An eccentric press draws each blow from a wheel that runs free on its shaft until a clutch couples them. Sizes run rearward from the front bearing's front.

- Bearings: two 6213 (65 x 120 x 23 mm), starting at 0 and 42. Outer rings turn.
- Drive: three SPZ belts at 13, 25 and 37, pitch diameter 670, 160 rpm.
- A blow takes 340 J and an estimated 430 J of friction. Speed may drop 20%. Clutch and motor add 1.8 kg m².
- Clutch: two 30 mm pins, 235 from the axis, each drawn in by an M12 screw from the rear. They are loaded 31 in front; 4950 N m in all.
- Bearing cover at the rear: six M6 on a 146 circle.
- Room: 706 across; clutch 5 in front; a cam and sensor from 78, within 130 of the axis; a post at 114.
- Lifted by hoist; 60 a year.

The speed limit asks for 770 J / (½ x 16.76² x (1 - 0.8²)) = 15.2 kg m², of which the wheel must bring 13.4. A rim 674 mm outside, about 368 inside and 98 wide gives ½ x 193 kg x (0.337² + 0.184²) = 14.2 kg m².

I cut it from S235 plate, relieve it, turn it and balance it. Sixty a year do not need a casting pattern, and at 5.6 m/s the rim is hardly stressed.

The recess behind the 30 mm web takes out about 45 kg but costs only 0.9 kg m². It also clears the cam and its sensor.

Both bearing seats are N7, tight because the outer rings turn, with a 5 mm shoulder between them. The pins sit 45 mm deep in the rim. Each takes 4950 / (2 x 0.235) = 10.5 kN, which gives 10.5 kN / (30 x 45) x (1 + 6 x 54/45) = 64 N/mm² at the mouth.

Two 50 mm holes in the web take the hoist's slings.

The part in CadQuery (millimetres):

```python
"""Flywheel."""

import math
import cadquery as cq

SIDES = (-1, 1)
BEARING, BEARING_XS = (65, 120, 23), (670, 712)  # 6213
HUB_X1 = BEARING_XS[1] + BEARING[2]
TORQUE_PIN_D = 30
FLYWHEEL_PD = 670
BELT_XS = (683, 695, 707)
WHEEL_X, RIM_X1, RIM_BORE, WEB_X1, HUB_D, COVER_CIRCLE = BEARING_XS[0], 768, 370, 700, 170, 146  # turned from steel plate
DRIVE_PIN_R = 235
DRIVE_PIN_IN = 45
DRIVE_SCREW_SINK = 13


def lathe(corners):
    """Revolves corners (r, z) about Z."""
    return cq.Workplane("XZ").polyline(corners).close().revolve(360, (0, 0, 0), (0, 1, 0))


def belt_grooves(pitch_d, angle, origin):
    """Corners (r, z) of each. ISO 4183 SPZ: 8.5 wide at 2 under the rim, 11 deep."""
    slope, r = math.tan(math.radians(angle / 2)), pitch_d / 2
    return [[(r + up, x - origin + s * (4.25 + up * slope)) for up, s in ((3, -1), (-9, -1), (-9, 1), (3, 1))] for x in BELT_XS]


SLING_HOLES, SLING_D = [(0, s * 135) for s in SIDES], 50
DRIVE_PINS = [(s * DRIVE_PIN_R, 0) for s in SIDES]
FLYWHEEL_GROOVES = belt_grooves(FLYWHEEL_PD, 38, WHEEL_X)


def wheel_section():
    """Corners (r, z) of the front, from the bore outward, of the back, inward, and of the bore. The front is z = 0."""
    r, rim, hub, bore, first = FLYWHEEL_PD / 2 + 2, RIM_BORE / 2, HUB_D / 2, (BEARING[1] - 0.03) / 2, WHEEL_X + BEARING[2]  # bearing seats N7
    front = [(bore + 1, WHEEL_X), (r - 3, WHEEL_X), (r, WHEEL_X + 3)]
    back = [(r, RIM_X1 - 3), (r - 3, RIM_X1), (rim, RIM_X1), (rim - 2, WEB_X1), (hub + 2, WEB_X1), (hub, HUB_X1), (bore + 1, HUB_X1)]
    seats = [(bore, HUB_X1 - 1), (bore, BEARING_XS[1]), (bore - 5, BEARING_XS[1]), (bore - 5, first), (bore, first), (bore, WHEEL_X + 1)]
    return [(u, x - WHEEL_X) for u, x in front + back + seats]


wheel = (
    lathe(wheel_section())
    .edges("%CIRCLE")
    .filter(lambda e: abs(e.Center().z - (WEB_X1 - WHEEL_X)) < 0.01)
    .fillet(10)
)
for groove in FLYWHEEL_GROOVES:
    wheel = wheel.cut(lathe(groove))

# from the front
wheel = (
    wheel.copyWorkplane(cq.Workplane("XY"))
    .pushPoints(DRIVE_PINS)
    .circle(TORQUE_PIN_D / 2)
    .cutBlind(DRIVE_PIN_IN)
    .copyWorkplane(cq.Workplane("XY"))
    .pushPoints(SLING_HOLES)
    .circle(SLING_D / 2)
    .cutBlind(WEB_X1 - WHEEL_X)
)

# from the back
wheel = (
    wheel.copyWorkplane(cq.Workplane("XY", origin=(0, 0, RIM_X1 - WHEEL_X)))
    .pushPoints(DRIVE_PINS)
    .cboreHole(13.5, 20, DRIVE_SCREW_SINK)
    .copyWorkplane(cq.Workplane("XY", origin=(0, 0, HUB_X1 - WHEEL_X)))
    .polarArray(COVER_CIRCLE / 2, 30, 360, 6)
    .hole(6, 20)
)

result = wheel
```
